In a prosthetic hand, this piece joins the palm's chassis to the flange of the detachable wrist plug. Taking the wrist axis as datum, with y toward the little finger and z out of the back of the hand, the flange has a 41 mm pilot bore 1 mm deep and passes four M2 countersunk screws at 18 mm radius on the y and z axes, entering from the wrist side through 1.8 mm of metal; the chassis has M3 threads at (−6.3, −6.5), (6.3, −6.5), (−3, −14) and (6.3, −14) mm. An electrical contact with an M8 × 0.75 thread sits on the axis, a hardened plate lies flat against the wrist-side face, and the joint must pass 19.6 N m of bending; 200 a year.

Rim, faces and contact thread share one axis, so this is a turned disc in 7075-T6, hard-anodised, with the screw holes added on the mill.

The rim is 40.97 mm across and locates in the 41 mm pilot, so the screws need not centre the hand. The disc is 5 mm thick. That sinks the M3 heads flush, as the plate lying on this face requires, with about 3 mm of metal left under them. It also gives an M2 × 5 screw 3.2 mm of thread.

Tipping about the rim, the farthest M2 screw sees about 320 N, or 155 MPa on its 2.07 mm². At 18 mm radius its thread keeps 1.5 mm of metal to the rim. The centre is threaded M8 × 0.75 right through for the contact, and both outer edges are broken.

The part in CadQuery (millimetres):

```python
"""Wrist plate. Its rim centres it in the plug's flange."""

import cadquery as cq

RUN = 0.03
CHASSIS_SCREWS = [(-6.3, -6.5), (6.3, -6.5), (-3, -14), (6.3, -14)]
PLATE_D = 41
PLATE_FROM = -2.5
PLATE_TO = 2.5
FLANGE_SCREW_R = 18
COAX_THREAD = 8

CHASSIS_SCREW = 3
EDGE = 0.3

# Outer face, looking along -X: local x is Z, local y is Y
face = cq.Workplane("ZY", origin=(PLATE_FROM, 0, 0))

plate = (
    cq.Workplane("YZ", origin=(PLATE_FROM, 0, 0))
    .circle((PLATE_D - RUN) / 2)
    .extrude(PLATE_TO - PLATE_FROM)
    .edges("%CIRCLE")
    .chamfer(EDGE)
    .copyWorkplane(face)
    .hole(COAX_THREAD)
    .copyWorkplane(face)
    .polarArray(FLANGE_SCREW_R, 0, 360, 4)
    .hole(2)
)

# Clearance hole and seat of an ISO 10642 screw
plate = (
    plate.copyWorkplane(face)
    .pushPoints([(z, y) for y, z in CHASSIS_SCREWS])
    .cskHole(1.1 * CHASSIS_SCREW, 2 * 1.12 * CHASSIS_SCREW, 90)
)

result = plate
```
